- Earth contact of a C20 inlet; it must touch the cord's connector before the two power pins do. Datum: the recess's floor.
- The standard asks for a blade 6 x 2 mm. The power pins stand 15 mm high, and earth is to lead by 3 mm. The recess is 20 mm deep.
- Plastic is moulded round the pin for 4.5 mm behind the floor, and must hold it against 33 N along its length.
- Two separate 2.5 mm² leads are soldered to the tail: one to the outlets, one to the housing. Soldering must stay 5 mm clear of the plastic.
- An insulating film lies 21.8 mm behind the floor.
- It slides into sprung contacts many times, and carries fault current until a 16 A breaker trips.
- Quantity: 30,000 a year.

The blade stands 18 mm high, 3 mm above the power pins and still 2 mm inside the recess. I coin the nose's taper into 2 mm brass strip, blank the pin out of it, tumble it, and plate it with nickel for the sliding end.

Both flat faces taper at 20 degrees to a 0.8 mm nose, which wedges the connector's contacts open.

In the plastic, a notch of 0.8 x 2 mm in each edge keys the pin. Its shoulders give 2 x 0.8 x 2 = 3.2 mm², so 33 N presses with about 10 MPa.

The tail is 18.5 mm long, 3.3 mm short of the film. Each lead gets its own 2.6 mm eye, so one joint can't loosen the other. The eyes are 4.5 mm apart, with webs of 1.7 mm or more for clean punching. The nearer eye's edge is 5.2 mm from the plastic.

CAD program (FreeCAD, mm):

```python
"""Earth pin."""

from math import radians, tan

import FreeCAD as App
import Part
from FreeCAD import Vector

PIN_W = 6
PIN_T = 2
PIN_TIP = 1
NOSE_T, NOSE_ANGLE = 0.8, 20  # both flat faces taper to the nose, and wedge the cord's contacts open
EARTH_PIN = (18, 18.5, 2)
EYE_D, EYE_IN, EYE_PITCH = 2.6, 3, 4.5  # a solder eye for each lead, how far from the end the first lies
INLET_FLOOR = 2
SLEEVE_H = 2.5
NOTCH = (0.8, 2)
NOTCH_Z = -(INLET_FLOOR + SLEEVE_H) / 2


def pin(length, tail, eyes):
    """A flat pin that stands on the recess's floor, z = 0."""
    blade = Part.makeBox(PIN_W, PIN_T, tail + length, Vector(-PIN_W / 2, -PIN_T / 2, -tail))
    corners = [e for e in blade.Edges if abs(e.tangentAt(e.FirstParameter).y) > 0.99]
    blade = blade.makeChamfer(PIN_TIP, corners)
    notches = [
        Part.makeBox(NOTCH[0], 2 * PIN_T, NOTCH[1], Vector(x, -PIN_T, NOTCH_Z - NOTCH[1] / 2))
        for x in (-PIN_W / 2, PIN_W / 2 - NOTCH[0])
    ]
    holes = [
        Part.makeCylinder(EYE_D / 2, 2 * PIN_T, Vector(0, -PIN_T, EYE_IN - tail + n * EYE_PITCH), Vector(0, 1, 0))
        for n in range(eyes)
    ]
    foot = NOSE_T / 2 + (length + tail) * tan(radians(NOSE_ANGLE))
    outline = [(-foot, -tail), (foot, -tail), (NOSE_T / 2, length), (-NOSE_T / 2, length), (-foot, -tail)]
    profile = Part.makePolygon([Vector(-PIN_W, y, z) for y, z in outline])
    wedge = Part.Face(profile).extrude(Vector(2 * PIN_W, 0, 0))
    return blade.cut(notches + holes).common(wedge)


result = pin(*EARTH_PIN)
Part.show(result)
```
